We need the structural base of a walking robot's foot, 200 a year. Datum: the ankle centre, y toward the heel, z up. The floor is at z = −98.

- Above: a force sensor, 70 mm across, with its underside at z = −76 and four M5 threads on a 54 mm circle, at 45° to the axes.
- Also above, at z = −76: the rim of a plastic cover. It runs from y = −154 to 102, with half widths of 63 at the forefoot (y = −99 to −55), 53.3 at y = −22 and about 61 at the heel. It takes 2.9 mm tapping screws from below at (±30, −112) and (±43, 45).
- Below: a bonded rubber sole, at least 10 mm thick, with access holes at all the screws.

The worst bending is 893 N at the toe edge; the ankle can't push much harder. Dry, level floors.

This is a plate in bending, held in the middle and loaded at the toe. I mill it from 7075-T6, 10 mm thick, which leaves 12 mm for the sole.

Three pockets, 7 mm deep, take out about 0.12 kg. The two in the forefoot leave a 10 mm rib in the middle and a rim of nearly 15 mm on each side, over a 3 mm floor. At y = −58 the toe load gives 893 N × 96 mm = 86 N m, and about 103 MPa in the ribs. That is a small part of the alloy's strength. Round the sensor the plate keeps its full thickness.

All screws come from below with sunk heads, so the sole lies flat. The M5 seats are 5.5 mm deep and leave 4.5 mm under the head. The cover's are 4 mm deep and leave 6. The outline stays 0.5 mm inside the cover's rim.

CAD program (build123d, mm):

```python
"""Foot plate."""

import math
from collections import namedtuple
from build123d import *

Screw = namedtuple("Screw", "pitch head key clear sink")
SCREW = {2: Screw(0.4, 3.8, 1.5, 2.4, 4.4), 2.5: Screw(0.45, 4.5, 2, 2.9, 5.1), 3: Screw(0.5, 5.5, 2.5, 3.4, 6.1), 4: Screw(0.7, 7, 3, 4.5, 7.6),
         5: Screw(0.8, 8.5, 4, 5.5, 9.2), 6: Screw(1, 10, 5, 6.6, 11), 8: Screw(1.25, 13, 6, 9, 14)}
TOP = Plane.XY  # sketch in x, y; levels are z
CUT = Mode.SUBTRACT
FAR = 600


def sin(a):
    return math.sin(math.radians(a))


def cos(a):
    return math.cos(math.radians(a))


def polar(r, a, at=(0, 0)):
    return (at[0] + r * cos(a), at[1] + r * sin(a))


def circle_of(diameter, count, first=None, at=(0, 0)):
    """Evenly spaced places; unless told otherwise they straddle the lowest point."""
    first = 270 + 180 / count if first is None else first
    return [polar(diameter / 2, first + 360 * k / count, at) for k in range(count)]


def both(points):
    """The points and their mirror images in the second axis."""
    return [*points, *[(-p[0], *p[1:]) for p in reversed(points) if p[0]]]


def belt(*wheels):
    """The face inside a belt laid anticlockwise round wheels (u, v, r); a negative r is a hollow, and 0 a sharp corner."""
    spans = []
    for (u, v, r), (p, q, s) in zip(wheels, wheels[1:] + wheels[:1]):
        out = math.degrees(math.atan2(q - v, p - u) - math.acos((r - s) / math.hypot(p - u, q - v)))
        spans.append((polar(r, out, (u, v)), polar(s, out, (p, q)), out))
    edges = []
    for (u, v, r), (_, start, a), (end, onward, b) in zip(wheels, spans[-1:] + spans[:-1], spans):
        if r:
            sweep = (b - a) % 360 if r > 0 else -((a - b) % 360)
            edges.append(Edge.make_three_point_arc(start, polar(r, a + sweep / 2, (u, v)), end))
        if math.dist(end, onward) > 1e-6:
            edges.append(Edge.make_line(end, onward))
    return Face(Wire(edges))


def outline(*points, r=0):
    """The face inside a polygon; its corners are rounded by r, or by a point's third number."""
    if sum(a[0] * b[1] - a[1] * b[0] for a, b in zip(points, points[1:] + points[:1])) < 0:
        points = points[::-1]
    wheels = []
    for a, b, c in zip(points[-1:] + points[:-1], points, points[1:] + points[:1]):
        before, after = (Vector(a[:2]) - Vector(b[:2])).normalized(), (Vector(c[:2]) - Vector(b[:2])).normalized()
        radius, turn = b[2] if len(b) > 2 else r, after.cross(before).Z
        centre = Vector(b[:2]) + (before + after) * (radius / abs(turn) if radius else 0)
        wheels.append((centre.X, centre.Y, math.copysign(radius, turn)))
    return belt(*wheels)


def box(u0, u1, v0, v1, r=0):
    return outline((u0, v0), (u1, v0), (u1, v1), (u0, v1), r=r)


def disc(diameter, at=(0, 0)):
    return Pos(*at) * Face(Wire.make_circle(diameter / 2))


def pad(plane, faces, start=-FAR, end=FAR, mode=Mode.ADD):
    """Extrudes sketches between two levels."""
    faces = faces if isinstance(faces, list) else [faces]
    extrude([plane.offset(start) * f for f in faces], amount=abs(end - start), dir=plane.z_dir * (end - start), mode=mode)


def pocket(plane, faces, start=-FAR, end=FAR):
    pad(plane, faces, start, end, CUT)


def holes(plane, diameter, places, start=-FAR, end=FAR):
    pocket(plane, [disc(diameter, p) for p in places], start, end)


def counterbored(plane, size, places, under, head, top):
    """Screw holes that begin at the level under, with the head's seat at head, open as far as top."""
    holes(plane, SCREW[size].clear, places, under, head)
    holes(plane, SCREW[size].sink, places, head, top)


def inset(points, widths):
    """An anticlockwise polygon with each side moved in by its width."""
    ways = [(Vector(b) - Vector(a)).normalized() for a, b in zip(points, points[1:] + points[:1])]
    moved = [Vector(p) + (ways[k] * widths[k - 1] - ways[k - 1] * widths[k]) / ways[k - 1].cross(ways[k]).Z for k, p in enumerate(points)]
    return [(p.X, p.Y) for p in moved]


TOE, HEEL, INSTEP = -154, 102, -22
SOLE_TOP, PLATE_TOP = -86, -76  # under the ankle
FOOT_SHELL = [(PLATE_TOP, TOE, HEEL, 63, 54, 62), (-64, -152, 101, 62, 53, 61), (-24, -112, 90, 30, 36, 43)]
FOOT_SCREWS = both([(30, -112), (43, 45)])


def foot_outline(toe, heel, fore, waist, hind, shrink=0):
    span = INSTEP - toe
    points = both([(0.58 * fore, toe), (fore + 0.3, toe + 0.32 * span), (fore, toe + 0.82 * span), (waist - 2, INSTEP), (hind, 2), (hind - 2, heel - 26), (0.58 * hind, heel)])
    radii = (30, 45, 40, 14, 30, 26, 22)
    return outline(*[(*at, r * fore / 63) for at, r in zip(inset(points, [shrink] * len(points)), radii + radii[::-1])])


FOOT_SCREW_CIRCLE = circle_of(54, 4)

with BuildPart() as p:
    pad(TOP, foot_outline(*FOOT_SHELL[0][1:], 0.5), SOLE_TOP, PLATE_TOP)
    pocket(TOP, [box(s * 5, s * 48, -98, -48, 10) for s in (1, -1)] + [box(-30, 30, 48, 84, 10)], SOLE_TOP + 3, PLATE_TOP)
    counterbored(TOP, 5, FOOT_SCREW_CIRCLE, PLATE_TOP, SOLE_TOP + 5.5, SOLE_TOP)
    counterbored(TOP, 3, FOOT_SCREWS, PLATE_TOP, SOLE_TOP + 4, SOLE_TOP)

result = p.part
```
